Four pairs of closing cords reach the palm of a hand exoskeleton side by side and have to be spread out to four fingers; this part does that, lying across the palm. Take X toward the fingers, Y toward the little finger, and Z 0 at the skin, with the hand on the positive side. The cords come in 2 mm Bowden sheaths that end at X -1.5, Z -2.6, at Y -4.8, -1.6, 1.6 and 4.8, all parallel to X. They must leave forward near X 16, at Y -36, -12, 11 and 33. Each pair runs on through its own flexible wire liner, 2 mm outside and 1.5 mm inside. The cords pull 42 N in all, which the sheaths push back against the part. Three straps, 10 mm wide, hold it to the hand; they are sewn on at X -15, Y 21, at X 5, Y -32 and at X 2, Y 31.5. Sweat gets everywhere. Yearly quantity: 40.

Skin on one side settles the layout: a smooth plate, 2 mm thick, faces the palm, and the cord channels stand out on the other side. The plate is 76.5 mm wide and 15.5 mm deep, with a curled horn running back toward the heel of the hand to carry one strap. A square rim would chafe where it meets the skin, as straps and cords work the plate against the palm: that edge is rounded to 0.5 mm all the way round, horn included.

Four curved channels fan the cords out. The outer pairs must turn nearly 80 degrees and back again within the plate's depth, which leaves room for 6 mm bends; the middle pairs get 8 mm. The bores are 2.4 mm, so the 2 mm liners can be threaded round the bends, and the outer walls are 1 mm. Between neighbouring bores the wall is 0.8 mm at the entry, and thins to 0.6 mm where the index and middle channels bend.

Behind the plate a 4 mm snout holds the sheaths in seats 3 mm deep. Each seat ends in a shoulder with a 1.5 mm hole, which takes the thrust and lets the cords through.

Curved closed channels can't be drilled, and at 40 a year I won't pay for mould cores. Tough resin prints them in one piece, upright so that they drain.

The model, in build123d:

```python
"""Palm bar. A plate across the palm, with a curled horn and four channels that fan the cords out. A strap at each end and one on the horn hold it against their lift and the sheaths' thrust."""

import math
from build123d import *

SHEATH_D = 2
SHEATH_SEAT = 3
GLUE_GAP = 0.1
PALM_T = 2
PALM_W = 15.5
PALM_ROUND = 0.5  # the plate's rim toward the skin, which a square edge would chafe
CHANNEL_D = 4.4
CHANNEL_BORE = 2.4
CHANNELS = {"index": (-4.8, -36), "middle": (-1.6, -12), "ring": (1.6, 11), "little": (4.8, 33)}  # entry and exit across the bar
CORD_TUBE_BORE = 1.5
SNOUT_L = 4  # the channels reach back past the bar's edge, and seat the sheaths
STITCH_D, STITCH_PITCH = 1, 4.5  # the straps are cut to the hand and sewn on
SUB, CUT_TO = Mode.SUBTRACT, Mode.INTERSECT


def corners(points, closed=False):
    """For points (x, y) or (x, y, radius): each corner's start, middle and end, and its turn in degrees (left is positive)."""
    spots, out = [Vector(*p[:2]) for p in points], []
    for k, p in enumerate(points):
        here = spots[k]
        if len(p) < 3 or not closed and k in (0, len(points) - 1):
            out.append((here, None, here, 0))
            continue
        a, b = (here - spots[k - 1]).normalized(), (spots[(k + 1) % len(spots)] - here).normalized()
        turn = math.atan2(a.cross(b).Z, a.dot(b))
        run = p[2] * math.tan(abs(turn) / 2)
        out.append((here - a * run, here + (b - a).normalized() * p[2] * (1 / math.cos(turn / 2) - 1), here + b * run, math.degrees(turn)))
    return out


def path(points, closed=False):
    """Lines and tangent arcs through the points."""
    turns, edges = corners(points, closed), []
    for k, (start, middle, end, _) in enumerate(turns):
        if middle is not None:
            edges.append(Edge.make_three_point_arc(start, middle, end))
        if (closed or k < len(turns) - 1) and (end - turns[(k + 1) % len(turns)][0]).length > 1e-6:
            edges.append(Edge.make_line(end, turns[(k + 1) % len(turns)][0]))
    return Wire(edges)


def outline(points):
    face = Face(path(points, True))
    return face if face.normal_at().Z > 0 else -face


def beside(points, gap):
    """The same open path, moved to its left by gap."""
    spots, turns, out = [Vector(*p[:2]) for p in points], corners(points), []
    ways = [(b - a).normalized() for a, b in zip(spots, spots[1:])]
    for k, p in enumerate(points):
        a, b = ways[max(k - 1, 0)], ways[min(k, len(ways) - 1)]
        q = spots[k] + Vector(-a.Y - b.Y, a.X + b.X) * (gap / (1 + a.dot(b)))
        out.append((q.X, q.Y, p[2] - gap * math.copysign(1, turns[k][3])) if turns[k][3] else (q.X, q.Y))
    return out


def ribbon(points, right, left):
    """The face between two paths beside the points."""
    return outline(beside(points, right) + beside(points, left)[::-1])


def disc(r, x=0, y=0):
    return Pos(x, y) * Face(Wire.make_circle(r))


def oval(x0, x1, width, y=0):
    r = width / 2
    return outline([(x0, y - r, r), (x1, y - r, r), (x1, y + r, r), (x0, y + r, r)])


def upward(face, z0, z1, mode=Mode.ADD, at=Location()):
    """Extrudes a plan (x, y) from z0 to z1."""
    return extrude(at * Pos(0, 0, z0) * face, amount=z1 - z0, dir=Plane(at).z_dir, mode=mode)


def across(face, y0, y1, mode=Mode.ADD):
    """Extrudes a side view (x, z) from y0 to y1."""
    return extrude(Pos(0, y0, 0) * (Plane.XZ * face), amount=y1 - y0, dir=(0, 1, 0), mode=mode)


def along(face, x0, x1, mode=Mode.ADD):
    """Extrudes a section (y, z) from x0 to x1."""
    return extrude(Pos(x0, 0, 0) * (Plane.YZ * face), amount=x1 - x0, dir=(1, 0, 0), mode=mode)


def peg(d, a, b, mode=Mode.ADD):
    a, b = Vector(a), Vector(b)
    return add(Solid.make_cylinder(d / 2, (b - a).length, Plane(origin=a, z_dir=b - a)), mode=mode)


def bore(d, a, b):
    return peg(d, a, b, SUB)


PALM_LAPS = {"heel": Pos(-15, 21, 0) * Rot(0, 0, -20) * Rot(0, 180, 0), "web": Pos(5.2, -32, 0) * Rot(0, 0, 180) * Rot(0, 180, 0), "edge": Pos(2, 31.5, 0) * Rot(0, 180, 0)}


def stitch_holes(laps):
    for lap in laps.values():
        for s in (-1, 1):
            upward(disc(STITCH_D / 2, 0, s * STITCH_PITCH / 2), -0.5, 3, SUB, lap)


CHANNEL_Z = -PALM_T - 0.6


def channel_line(name):
    entry, exit = CHANNELS[name]
    near, far, r = (4.6, 11, 6) if abs(exit) > 20 else (4.2, 11.6, 8)
    return [(-0.5, entry), (near, entry, r), (far, exit, r), (PALM_W + 0.6, exit)]


with BuildPart() as bar:
    skin = [(-28.5, -4), (-21, 0, 10), (PALM_W, 0)]  # side view of the face on the palm
    across(ribbon(skin, -PALM_T, 0), -40, 39)
    upward(outline([(PALM_W, 38, 1), (-27, 36, 8), (-27, 17, 8), (-12, 16, 20), (0, 9, 10), (0, -38.5, 6), (PALM_W, -38.5, 1)]), -12, 1, CUT_TO)
    walls = bar.faces().filter_by(lambda face: abs(face.normal_at().Z) < 0.01)
    fillet([edge for edge in walls.edges() if path(skin).distance_to(Vertex((edge @ 0.5).X, (edge @ 0.5).Z, 0)) < 0.01], PALM_ROUND)
    for d, mode in ((CHANNEL_D, Mode.ADD), (CHANNEL_BORE, SUB)):
        for name in CHANNELS:
            line = Pos(0, 0, CHANNEL_Z) * path(channel_line(name))
            sweep(Plane(origin=line @ 0, z_dir=line % 0) * disc(d / 2), line, mode=mode)
    (start, first), (_, last) = channel_line("index")[0], channel_line("little")[0]
    along(oval(first - CHANNEL_D / 2 + 0.1, last + CHANNEL_D / 2 - 0.1, CHANNEL_D - 0.2, CHANNEL_Z), start - SNOUT_L, start)
    for entry, _ in CHANNELS.values():
        bore(CORD_TUBE_BORE, (start - SNOUT_L, entry, CHANNEL_Z), (start, entry, CHANNEL_Z))
        bore(SHEATH_D + GLUE_GAP, (start - SNOUT_L, entry, CHANNEL_Z), (start - SNOUT_L + SHEATH_SEAT, entry, CHANNEL_Z))
    stitch_holes(PALM_LAPS)

result = bar.part
```
